A farm carrier's rocking side beam is tied to a balance linkage by a rod-end joint 110 mm below the beam's flat underside, and this part carries the joint from the beam. The beam is 50 mm wide; the joint's ball has a 16 mm bore, is 21 mm wide and seats through a washer, 30 mm across and 3 mm thick, on a face flush with the beam's flank on the bed's side. The link pulls or pushes 3.5 kN lengthwise, and its fastener can be reached only from the bed's side once the beam is in place. Make 600 a year for work in mud.

The link's force bends the arm in its own plane, so a flat plate set lengthwise is stiff where it matters. It is laser-cut from 15 mm S355 and welded under the beam.

At the beam it is 100 mm wide: 3.5 kN x 110 mm / (15 x 100² / 6) = 15 MPa. The wide root also lengthens the weld on the tube. The ball's middle lies 21 mm to the side of the plate's middle, which twists the arm by 74 N m. In the narrow 40 mm end that makes about 30 MPa of shear.

With access from one side only, a nut behind the plate couldn't be held. The hole is therefore drilled and tapped M16 in a jig, through the full 15 mm. The end's 20 mm radius gives the 30 mm washer a full seat with 5 mm to spare. Thread and seat are masked from the powder coat, so the joint clamps on bare steel.

The part in build123d (millimetres):

```python
"""Link arm. The origin is the middle of the tapped hole, on one face; y runs up to the beam's underside."""

from build123d import *

BEAM_TUBE = (150, 50, 2.5)
PIVOT_Z = 435
LINK_Z = 250
LINK_BOLT, LUG_T, LUG_R, ARM_W = 16, 15, 20, 100
BEAM_LOW = PIVOT_Z - BEAM_TUBE[0] / 2


def lug(radius, hole, thick, *side):
    """A plate with a round end about a hole; side: its right edge, upward."""
    with BuildPart() as plate:
        with BuildSketch():
            with BuildLine():
                Polyline((radius, 0), *side, *[(-x, y) for x, y in side[::-1]], (-radius, 0))
                ThreePointArc((-radius, 0), (0, -radius), (radius, 0))
            make_face()
            Circle(hole / 2, mode=Mode.SUBTRACT)
        extrude(amount=thick)
    return plate.part


result = lug(LUG_R, LINK_BOLT, LUG_T, (ARM_W / 2, BEAM_LOW - LINK_Z))
```
